- Root of a removable bow guard and lamp boom on an underwater vehicle, one on each side: two a year.
- Bolts to the upright outer face of an aluminium pad, 60 mm high. Along its mid-height are M10 threads, 18 mm deep. Datum: the foremost; the others lie 60, 110 and 170 mm aft.
- Three members are welded square to the outside: a 35 mm tube 50 mm aft and 5 below; a 30 mm tube 195 mm aft and 5 below; and a 25 mm bar 20 mm aft and 42 above.
- The bar carries lamps: with them about 5 kg, 250 mm out, at up to 2 g.
- Sea water; fenders and lines touch the guard.

Flat work with two holes suits a laser, and 6061-T6 welds to the aluminium tubes. The plate is 8 mm thick and 245 mm long.

One tube covers the thread at 60 mm, and the other leaves no room for weld and washer at 170, so I use those at 0 and 110. Both stay open to a spanner after welding, through 11 mm holes.

Most of the plate is as high as the pad, 60 mm. Only the bar lies above it, so just the front 75 mm rises, to 62 mm above the hole line. That leaves 7.5 mm for the weld over the bar.

This ear bends over the pad's top edge. The lamps cause 5 x 9.81 x 2 x 0.25 = 25 N m; across 75 x 8 mm that is 31 MPa, fair for a weld zone. Aft, the plate runs 10 mm past the second tube for its weld.

The part in CadQuery (millimetres):

```python
"""Bow plate, drawn from the vehicle's origin: x runs aft and y up, and the foremost hole, the brief's datum, lies at (-900, 550)."""

import cadquery as cq

CLEAR = {3: 3.4, 4: 4.5, 5: 5.5, 6: 6.6, 8: 9, 10: 11, 12: 13, 16: 17, 20: 21}
PLATE = 8  # most welded and bent plates
DECK_Z = 550
BOX = 60
DECK_TOP = DECK_Z + BOX / 2
PAD_Y = (-935, -695)
PAD_SCREW_Y = (25, 85)
BOW_PLATE_Y = (-925, -680)
BOW_PLATE_Z = (520, 612)

BOW_PLATE_SCREW_Y = (sum(PAD_Y) / 2 - PAD_SCREW_Y[1], sum(PAD_Y) / 2 + PAD_SCREW_Y[0])

(y0, y1), (z0, z1) = BOW_PLATE_Y, BOW_PLATE_Z
plate = (
    cq.Workplane("XY")
    .polyline([(y0, z0), (y1, z0), (y1, DECK_TOP), (y0 + 90, DECK_TOP), (y0 + 75, z1), (y0, z1)])
    .close()
    .extrude(PLATE)
    # every corner is rounded but the inner one, at the deck's top
    .edges("|Z")
    .filter(lambda e: abs(e.Center().x - (y0 + 90)) > 1)
    .fillet(8)
    .faces(">Z")
    .workplane(origin=(0, 0, 0))
    .pushPoints([(y, DECK_Z) for y in BOW_PLATE_SCREW_Y])
    .hole(CLEAR[10])
)

result = plate
```
